When a 500 V fuse link blows, this part must melt at once and let a spring go; until then it holds the spring's 3.1 N for years, in quartz sand, while only a fraction of an ampere flows through it. Its lower end is welded to the front of a brass strap 3.5 mm high; 54.6 mm above the strap's lower edge lies the inner floor of a brass retainer with a 2.7 mm bore, which it must hold down through a 0.3 mm hole. It is threaded from above through that hole and another like it, and 200,000 are used a year.

It has to be strong enough for the spring, yet resistive enough to leave the load current to the main path. Nickel silver wire of 0.2 mm does both. The stress is 3.1 / 0.0314 = 99 MPa, and the resistance over 54.6 mm is about 0.5 ohm. Once the main path opens, the full voltage lies across it and it melts.

It passes the 0.3 mm holes with 0.05 mm a side. A head 0.5 mm across and 0.12 mm high rests on the retainer's floor, so the hold needs no knot or weld up there. The head is kept to 2.5 wire diameters across, so that it can be upset from the wire itself.

The wire is straightened from the spool, headed and cut to its finished length. The lower end stays plain for the spot weld, with no tail to trim.

The part in OpenSCAD (millimetres):

```openscad
// Indicator wire. Runs up the spring's axis; the spring presses the retainer's floor against its head.

$fn = 96;

LUG_SPAN = 62;
PLATE_T = 2;
CUP_T = 0.35;
FILL_PLUG_H = 4.4;
SPRING_FITTED = 7.5;
HEAD_GAP = 0.2;  // the retainer's rim stands this far above the rim of the cup that houses the spring
RETAINER_H = SPRING_FITTED + CUP_T;
WIRE_D = 0.2;
WIRE_HEAD_D = 0.5;
WIRE_HEAD_H = 0.12;
PLATE_Z = LUG_SPAN / 2;
FACE_Z = PLATE_Z + PLATE_T;
CUP_Z = FACE_Z + CUP_T;
FLAG_Z = CUP_Z + HEAD_GAP;
SPRING_Z = FLAG_Z - RETAINER_H;
STRAP_Z = FILL_PLUG_H - CUP_Z + 0.4;
WIRE_L = SPRING_Z + CUP_T - STRAP_Z;  // under its head

module wire() {
    union() {
        // runs on into the head
        cylinder(d = WIRE_D, h = WIRE_L + WIRE_HEAD_H / 2);
        translate([0, 0, WIRE_L])
            cylinder(d = WIRE_HEAD_D, h = WIRE_HEAD_H);
    }
}

wire();
```
